Under a vehicle's thin deck, a backing piece spans two aluminium bearers and carries the bearing housing of a turning mast. The bearers' inner faces lie 330.6 mm apart; take the middle between them as datum, with y across the gap. The mast's axis is at (-11, -80). Its bearing housing, 54 mm across, hangs below on four M4 screws on a 45 mm circle, at 45 degrees to the axes. The housing's 35 mm bore is open at the top, and the piece keeps the upper bearing in: it must lap the outer ring, 35 mm across, and clear the inner ring, 22.8 mm across, which turns with the mast. Two more M4 screws at (13, -128) and (13, -56) hold a cover on the deck. A servo's case beside the mast begins at x -41. Kerb knocks on the equipment above bring up to 30 N m to the mast's bearings, in any direction. The place is dry. Five are made a year.

The 30 N m tries to bend the piece between its bearers. The mast stands 85 mm from one end, so the longer side sees 30 x 245 / 331 = 22 N m. At the 30 mm opening an 80 mm wide plate has 50 mm left; at 7.94 mm thick that is 525 mm³ and 42 MPa, which 5052 takes well.

Half the width, 40 mm, also stays 1 mm clear of the servo's case. From the middle to the far bearer the bending dies away, so there the plate tapers to 44 mm.

It is flat plate, cut by laser and welded to the bearers at both ends; 5052 welds readily. The 30 mm opening laps the bearing's outer ring by 2.5 mm all round and clears the inner ring by 3.6 mm; it is cut with the outline. The six 4.5 mm screw holes are drilled in a jig, which keeps the bearing housing's pattern true to the deck's.

CAD program (CadQuery, mm):

```python
"""Mast rung."""

import math
import cadquery as cq

POST_Y = 178
BEARER = 25.4
RUNG_W, RUNG_END, RUNG_T, RUNG_L, RUNG_X = 80, 44, 7.94, 2 * POST_Y - BEARER, (-210, 292)  # RUNG_X: the middles of this piece and of a second one along the deck
MAST_AT = (-221, -80)
CARTRIDGE_HOLE = 30
CARTRIDGE_PCD = 45
HOUSING_OFF = (-18, -12)
HOUSING_POSTS = (42, 36)
CLEAR = {2.5: 2.9, 3: 3.4, 4: 4.5, 5: 5.5, 6: 6.6, 8: 9, 10: 11}  # clearance holes by thread


def corners(x, y):
    return [(a, b) for a in (-x, x) for b in (-y, y)]


def round_about(radius, count, start=0):
    return [(radius * math.cos(a), radius * math.sin(a)) for a in (math.radians(start + 360 * k / count) for k in range(count))]


def shifted(at, points):
    return [(at[0] + x, at[1] + y) for x, y in points]


HOUSING_AT = shifted(MAST_AT, [HOUSING_OFF])[0]
CARTRIDGE_SCREWS = shifted(MAST_AT, round_about(CARTRIDGE_PCD / 2, 4, 45))
HOUSING_SCREWS = shifted(HOUSING_AT, corners(*HOUSING_POSTS))


def make_rung(x, *holes):
    """A backing plate between the bearers; holes: their places on the deck, and their size."""
    side = [(RUNG_W / 2, -RUNG_L / 2), (RUNG_W / 2, 0), (RUNG_END / 2, RUNG_L / 2)]
    rung = (
        cq.Workplane("XY")
        .polyline(side + [(-a, b) for a, b in side[::-1]])
        .close()
        .extrude(RUNG_T)
    )
    for points, d in holes:
        rung = rung.pushPoints(shifted((-x, 0), points)).circle(d / 2).cutThruAll()
    return rung


result = make_rung(RUNG_X[0], ([MAST_AT], CARTRIDGE_HOLE), (CARTRIDGE_SCREWS + HOUSING_SCREWS[2:], CLEAR[4]))
```
